For a robot's forearm: the piece that connects its tube to a cast socket, once at each end.

- Heights count from the socket's mouth, positive into the socket.
- The socket has a Ø70 bore 11.1 deep and is Ø75.8 outside. Eight countersunk M3×8 screws enter radially at +6, at ±30°, ±67.5°, ±112.5° and ±157.5°; their tips end 29.75 mm from the axis.
- The tube is aluminium, Ø75 outside. Its end is bored to Ø71 for 19 mm and faces the socket from −1.5.
- Peak moment 150 N m, bending or twisting.
- A wiring bundle with its plugs is drawn through the bonded tube before this is screwed into its sockets, and must not meet screw tips.
- A rubber band covers the seam, so the outside should stay close to the tube's and socket's diameters.
- Yearly need: 6,000.

With the tube only Ø75 and the socket Ø75.8, there is no room for a joint outside. The part therefore goes inside both: bonded into the tube, screwed into the socket. I turn it from aluminium 6061-T6.

The tube end is Ø70.8 and 18 mm long, with 0.1 mm a side for epoxy. At 150 N m of twist the bond sees about 1.1 MPa. A collar 1.5 mm thick and Ø75.8 fills the space between tube and socket and stops both.

The spigot is Ø69.9 and 10.5 long. Its bore narrows to Ø59, which gives the M3 screws about 5 mm of thread and keeps their tips 0.25 mm back from the wires. The threads go right through, since the wall is only 5.5 mm.

Elsewhere the bore is Ø65. The weakest ring lies just inside the mouth, Ø69.9 over Ø65: 150,000 / 8,460 = 18 MPa in bending.

CAD program (CadQuery, mm):

```python
"""Tube sleeve."""

import math
import cadquery as cq

SMALL_OUT = 46


class Small:
    """Sizes of the robot's wrist joints, whose size of socket this part fits. It takes neck, spigot and the ring screws from here, and its spigot's length from seat, gear_rise, output_t and out."""
    out = SMALL_OUT
    neck, spigot = 37.9, 35
    ring_m, ring_length, ring_angles = 3, 8, (30, 67.5, 112.5, 157.5)
    seat, gear_rise = 33.5, 19  # strain wave unit 14
    output_t = 4


SPIGOT_PLAY = 0.05
RING_BACK = 6
COLLAR_T = 1.5


def output_face(s):
    return s.seat + s.gear_rise


def spigot_length(s):
    return output_face(s) + s.output_t - s.out


def ring_places(s, r, z):
    """Where the radial screws of a socket on the z axis stand, each with its z outward."""
    places = []
    for angle in s.ring_angles:
        for side in (1, -1):
            a = math.radians(side * angle)
            x, y = math.cos(a), math.sin(a)
            places.append(cq.Plane(origin=(r * x, r * y, z), xDir=(0, 0, 1), normal=(x, y, 0)))
    return places


def broken(points):
    """A closed outline in which a corner (r, z, size) is chamfered."""
    out = []
    for before, point, after in zip([points[-1], *points], points, [*points[1:], points[0]]):
        ends = (before, after) if len(point) > 2 else ()
        out += [tuple(p + (q - p) * point[2] / math.dist(point[:2], end[:2]) for p, q in zip(point[:2], end)) for end in ends] or [point]
    return out


TUBE_BOND = 0.1  # a side; a jig holds both ends true while the epoxy sets
FORE_SEAT = 35.5
SLEEVE_LAP = 18
SLEEVE_BORE = 29.5
TUBE_SLEEVE = [(Small.spigot - 2.5, -COLLAR_T - SLEEVE_LAP, 1), (FORE_SEAT - TUBE_BOND, -COLLAR_T - SLEEVE_LAP, 0.8), (FORE_SEAT - TUBE_BOND, -COLLAR_T), (Small.neck, -COLLAR_T), (Small.neck, 0),
               (Small.spigot - SPIGOT_PLAY, 0), (Small.spigot - SPIGOT_PLAY, spigot_length(Small), 0.8), (SLEEVE_BORE, spigot_length(Small), 1), (SLEEVE_BORE, 1, 1), (Small.spigot - 2.5, 1)]

part = cq.Workplane("XZ").polyline(broken(TUBE_SLEEVE)).close().revolve(360, (0, 0, 0), (0, 1, 0))
for place in ring_places(Small, Small.spigot, RING_BACK):
    part = part.cut(cq.Workplane(place).circle(Small.ring_m / 2).extrude(-Small.ring_length))

result = part
```
